On our foam cutter's lifts the belt runs inside a slotted post, and the carriage runs outside it. This piece joins the two.

Datum is the carriage plate's face, at the midpoint of two M4 screws that come through the plate and stand out 7.2 to 9.2 mm, one 9 mm above and one 9 mm below. The belt ends in a steel link with two M4 threads, also 9 mm above and below, 53.5 mm out from the plate. The link's outer face lies 5 mm from the line of the plate's screws, on the side of the post. The link must find its own place in the slot before it is tightened, about 0.5 mm either way. Its screws go in from the side away from the post.

Wheels leave 19 mm free above the datum and 24 mm below. The greatest load is 240 N, up or down, when the brake slips. 72 a year.

A short cantilever with two pairs of holes needs no more than flat bar. It is 6061 aluminium, 30 x 10 mm, sawn to 59 mm, drilled and tapped.

The 30 mm side stands upright, in line with the load, and keeps within the room between the wheels. At the foot, 240 N x 53.5 mm on 10 x 30² / 6 = 1500 mm³ is 8.6 MPa, and about 9.5 with the tapped holes taken off.

The foot has two M4 threads, 11 mm deep. Half of the 10 mm thickness lies on each side of them, which puts the inner face on the link. The cross holes at 53.5 mm are 5.5 mm for M4 screws, so the link can shift 0.75 mm any way before it is clamped.

CAD program (FreeCAD, mm):

```python
"""Belt dog. Stands on a carriage plate between the wheels and reaches to the belt link. Its wide holes let the link find the middle of its slot.

The origin is the brief's datum, but the piece is drawn standing on its foot: z points out from the plate, and y is upright on the machine."""

import FreeCAD as App
import Part
from FreeCAD import Vector

X = Vector(1, 0, 0)
Z = Vector(0, 0, 1)
BOTH = (-1, 1)
CELL = 30
HALF = CELL / 2
CLEAR = {3: 3.4, 4: 4.5, 5: 5.5, 6: 6.6, 8: 8.5}
PLATE_GAP = 8.5  # between a post or column and its carriage plate
CARRIAGE_V = -CELL - PLATE_GAP
DOG_T, DOG_H, DOG_L, DOG_SCREW, DOG_THREAD = 10, 30, 59, 9, 11
DOG_REACH = HALF - CARRIAGE_V

dog = Part.makeBox(DOG_T, DOG_H, DOG_L, Vector(-DOG_T / 2, -DOG_H / 2, 0))
for s in BOTH:
    dog = dog.cut(Part.makeCylinder(CLEAR[5] / 2, DOG_T + 2, Vector(-DOG_T / 2 - 1, s * DOG_SCREW, DOG_REACH), X))
for s in BOTH:
    dog = dog.cut(Part.makeCylinder(4 / 2, DOG_THREAD, Vector(0, s * DOG_SCREW, 0), Z))

result = dog
Part.show(result)
```
